A glass wrap holds the magnets of a servo rotor, and its ends must not creep or fray. Each end steps down onto a stainless end plate 42 mm across and 4 mm thick. Design what grips the wrap there.

Take the core's end face as zero, outward positive. Over the plate the dry wrap measures 42.45 mm across. It also lies 0.2 mm thick against the step at zero. The plate ends at 4, where a shaft shoulder or free space follows. The stator's bore is 46 mm and the rotor can run 0.04 mm off centre, so stay within 45.2 mm across.

The magnets' ends are right beside this part, and their field must not leak through it. The rotor turns at 4,050 rpm and reaches 120 C; epoxy in the wrap cures after fitting. Quantity: two a motor, 20,000 a year.

Screws or clips have no room in a radial space of about 1.4 mm, so I shrink a plain ring over the wrap. Its bore is 42.4 mm, 0.05 mm less than the dry wrap. Heated by 150 K it grows by 42.4 × 17e-6 × 150 = 0.11 mm and slides on. It then grips evenly all round, and the epoxy bonds it.

The outside is 45 mm, which leaves 0.5 mm to the stator and a wall of 1.3 mm. The ring is 3.5 mm long and sits flush with the plate's outer face. That leaves 0.5 mm at the step, more than the wrap's 0.2 mm, so the ring cannot cut it there.

The material is 304 stainless, which hardly conducts the magnets' field. Tube wastes far less than bar for a wall this thin, and bore and outside are turned in one chucking so that the ring adds little imbalance. The edges are broken 0.3 mm so that they do not nick the glass.

The part in CadQuery (millimetres):

```python
"""Securing ring. Its z = 0 is the end towards the core, 0.5 mm outward from the core's end face."""

import cadquery as cq

EDGE = 0.3
CORE_FLAT = 19
MAGNET_T = 3.3
BANDAGE_T = 0.2
END_PLATE_D = 42
RING_L = 3.5
ROTOR_D = 2 * (CORE_FLAT + MAGNET_T + BANDAGE_T)
RING_BORE = END_PLATE_D + 2 * BANDAGE_T

result = (
    cq.Workplane("XY")
    .circle(ROTOR_D / 2)
    .circle(RING_BORE / 2)
    .extrude(RING_L)
    .faces("<Z or >Z")
    .edges()
    .chamfer(EDGE)
)
```
